- The beam of a drone's arm. It carries a motor pod and hides the wires that feed it.
- Datum: the tube's hub end, z outward.
- Hub end: sits in a sleeve of 30.2 bore, 55 deep. A locating screw's tip enters from below at z = 50.
- Motor end: sits in a neck of 30.2 bore, 29.5 deep, whose seat is at z = 323. A second screw's tip enters from below at z = 307. Both tips are 3 mm.
- The motor's axis is 42 mm beyond the seat and lifts up to 54 N.
- Inside run two 3.4 mm leads and one of 2 mm. Nothing may cross the bore.
- Outdoors, in rain.
- 1,200 a year. Low cost counts for more than the last 30 g an arm.

At the sleeve's end the lift acts on a 310 mm lever: 54 × 0.31 = 16.7 N m. A 30 mm tube with a 1 mm wall has a section modulus of 639 mm³, so the stress is 26 MPa. The motor end rises by about 0.8 mm.

That leaves strength to spare, but a thinner wall would dent more easily. Carbon tube would weigh about 47 g in place of 79 g, but the brief puts cost first. So this is 6061-T6 stock tube, sawn to 323 mm and painted, except for the 55 mm at the hub end and 29.5 mm at the motor end that are glued. Paint there would take up much of the glue's gap, and the glue would hold no better than the paint.

The only features are two 3.2 mm holes in the underside, at 50 and 307 mm. They go through one wall, so the top stays whole and no screw crosses the wires. Both lie inside the joints, where the tube is bonded with 0.1 mm of glue all round, and sleeve and neck back up the wall. Drilled in one jig, they also set the motor upright relative to the hub.

The model, in build123d:

```python
"""Arm tube; x points down."""

from build123d import *

SLEEVE_L = 59
COLLAR_L = 10
TUBE_D, TUBE_WALL, TUBE_L, TUBE_SEAT = 30, 1, 323, 4
SLEEVE_BOLT = SLEEVE_L - COLLAR_L / 2
TUBE_HOLES, CROSS_HOLE = (SLEEVE_BOLT - TUBE_SEAT, TUBE_L - 16), 3.2
UP = (Align.CENTER, Align.CENTER, Align.MIN)

with BuildPart() as tube:
    with BuildSketch():
        Circle(TUBE_D / 2)
        Circle(TUBE_D / 2 - TUBE_WALL, mode=Mode.SUBTRACT)
    extrude(amount=TUBE_L)
    with Locations(*[Pos(0, 0, z) * Rot(0, 90, 0) for z in TUBE_HOLES]):
        Cylinder(CROSS_HOLE / 2, TUBE_D, align=UP, mode=Mode.SUBTRACT)

result = tube.part
```
